Two of these pass a robot's twist drive round a corner, so we need 2,000 a year. Each has a bevel gear at one end and carries a spur gear at the other. All distances run from the bevel's apex. The mate is a straight bevel of 16 teeth, module 2.5, 8 mm face, at 90° and one to one. Two 20 x 42 x 12 ball bearings begin at 26 and 61 mm, with a spacer between. A shim of 0.3 to 0.7 mm goes between gear and first bearing. The spur gear has a 17 mm bore, sits from 73 to 92 and takes a 5 mm parallel key. An M15x1 nut, 5 mm thick and held by threadlocker, clamps the row. Peak torque is 11 N m, top speed 2,700 rpm, in grease. We can't grind teeth.

Gear and shaft are one piece, which saves a joint at the most heavily loaded end. It is turned from 16MnCr5 and the straight teeth are milled. At 17 mm mean radius, 11 N m puts about 640 N on them, so only the head is case-hardened. The thread stays soft and tough.

Diameters fall in steps so everything goes on from one end: a 20 mm journal for both bearings, drawn 0.01 mm over so that they press on, 17 mm for the spur gear, then M15x1 behind a 13.4 mm undercut. The journal ends at 72 mm and the gear seat at 90, each just short of the part it carries, so the nut clamps the row and not a shoulder.

No tool can cut a sharp corner between head and journal. Even a 0.3 mm radius would hold the shim off its shoulder, for the shim's bore clears the journal by only about 0.05 mm a side. So the journal has a groove 2 mm wide and 0.3 mm deep there, and the tool's radius, 0.3 mm at most, lies in it. The groove runs on about 1.5 mm under the first bearing, which keeps some 10.5 mm of its 12 mm seat.

The key seat is 3 mm deep and 12 long. About 1,300 N acts on the key, or some 90 MPa on its flank.

CAD program (CadQuery, mm):

```python
"""Mitre shaft."""

import math
import cadquery as cq

LEAD_IN = 0.5
MITRE_BACKLASH = 0.03  # off each tooth, in modules
B6004 = (20, 42, 12)
JOURNAL = 0.01
KEY, KEY_DEPTH, KEY_LENGTH = 5, 3, 12  # DIN 6885 A
MODULE, COUNT, FACE = 2.5, 16, 8
SMALL_BACK = 25
GEAR_HUB = 9
CROSS_BEARINGS = (26, 61)
SHIM = 0.5  # behind each mitre gear; picked from 0.3 to 0.7 to set its mounting distance
SMALL_NUT_D = 15
SMALL_RELIEF = 13.4
HEAD_RELIEF = (19.4, 2)  # diameter and width of the groove at the head: the tool's radius lies in it, clear of the shim
CROSS_NUT_AT = 92
CHEEK_FLOOR = CROSS_BEARINGS[1] + B6004[2]
CROSS_KEY_AT = 82
GEAR_SEAT_D = 17
SHAFT_END = 99

CONE = MODULE * COUNT / math.sqrt(2)
TOE = 1 - FACE / CONE


def corner(share, height):
    """(radius, z) at a share of the cone's length, height above the pitch cone as at the heel."""
    return share * (CONE + height) / math.sqrt(2), share * (CONE - height) / math.sqrt(2)


def tooth_angle(module, pitch, r, backlash):
    """Half the angle that a 20 degree involute tooth fills at radius r."""
    base = pitch * math.cos(math.radians(20))
    roll = [math.acos(min(1, base / radius)) for radius in (pitch, r)]
    return (math.pi * module / 2 - backlash) / 2 / pitch + math.tan(roll[0]) - roll[0] - math.tan(roll[1]) + roll[1]


def flank(points):
    """Half of a gap at the heel, an involute of the back cone: (across, height) from the root to past the tip."""
    out = []
    for k in range(points):
        r = CONE + (2.4 * k / (points - 1) - 1.25) * MODULE
        half = math.pi * MODULE / 2 / CONE - tooth_angle(MODULE, CONE, r, MITRE_BACKLASH * MODULE)
        out.append((r * math.sin(half), r * math.cos(half) - CONE))
    return out


def gap_section(share):
    left, right = (
        [cq.Vector(corner(share, height)[0], side * share * across, corner(share, height)[1]) for across, height in flank(13)]
        for side in (1, -1)
    )
    return cq.Wire.assembleEdges([
        cq.Edge.makeSpline(left),
        cq.Edge.makeLine(left[-1], right[-1]),
        cq.Edge.makeSpline(right[::-1]),
        cq.Edge.makeLine(right[0], left[0]),
    ])


SMALL_TOE = corner(TOE, MODULE)[1]
SMALL_FLOOR = SMALL_BACK - GEAR_HUB

# Turned blank, (radius, z)
back = CROSS_BEARINGS[0] - SHIM
groove_end = back + HEAD_RELIEF[1]
groove_r = HEAD_RELIEF[0] / 2
journal_r = (B6004[0] + JOURNAL) / 2
seat_r = GEAR_SEAT_D / 2
relief_r = SMALL_RELIEF / 2
thread_r = SMALL_NUT_D / 2
journal_ease = 0.4 * (journal_r - groove_r)
thread_ease = 0.4 * (thread_r - relief_r)

profile = [
    corner(TOE, MODULE),
    corner(1, MODULE),
    (CONE * math.sqrt(2) - back, back),
    (groove_r, back),
    (groove_r, groove_end),
    (journal_r - journal_ease, groove_end),
    (journal_r, groove_end + journal_ease),
    (journal_r, CHEEK_FLOOR - 1 - LEAD_IN),
    (journal_r - LEAD_IN, CHEEK_FLOOR - 1),
    (seat_r, CHEEK_FLOOR - 1),
    (seat_r, CROSS_NUT_AT - 2 - LEAD_IN),
    (seat_r - LEAD_IN, CROSS_NUT_AT - 2),
    (relief_r, CROSS_NUT_AT - 2),
    (relief_r, CROSS_NUT_AT),
    (thread_r - thread_ease, CROSS_NUT_AT),
    (thread_r, CROSS_NUT_AT + thread_ease),
    (thread_r, SHAFT_END - LEAD_IN),
    (thread_r - LEAD_IN, SHAFT_END),
    (0, SHAFT_END),
    (0, SMALL_FLOOR),
    (12.6, SMALL_FLOOR),
    (15.4, SMALL_TOE),
]

shaft = (
    cq.Workplane("XZ")
    .polyline(profile)
    .close()
    .revolve(360, (0, 0, 0), (0, 1, 0))
    .rotate((0, 0, 0), (0, 0, 1), 180)
)

# Straight mitre teeth about z, their apex at the origin, one of them on +x
gap = cq.Solid.makeLoft([gap_section(0.55), gap_section(1.1)], True)
gaps = (
    cq.Workplane("XY")
    .polarArray(0, 180 / COUNT, 360, COUNT)
    .eachpoint(lambda loc: gap.moved(loc))
)

key_seat = (
    cq.Workplane("YZ", origin=(seat_r - KEY_DEPTH, 0, CROSS_KEY_AT))
    .slot2D(KEY_LENGTH, KEY, 90)
    .extrude(KEY_DEPTH)
)

result = shaft.cut(gaps).cut(key_seat)
```
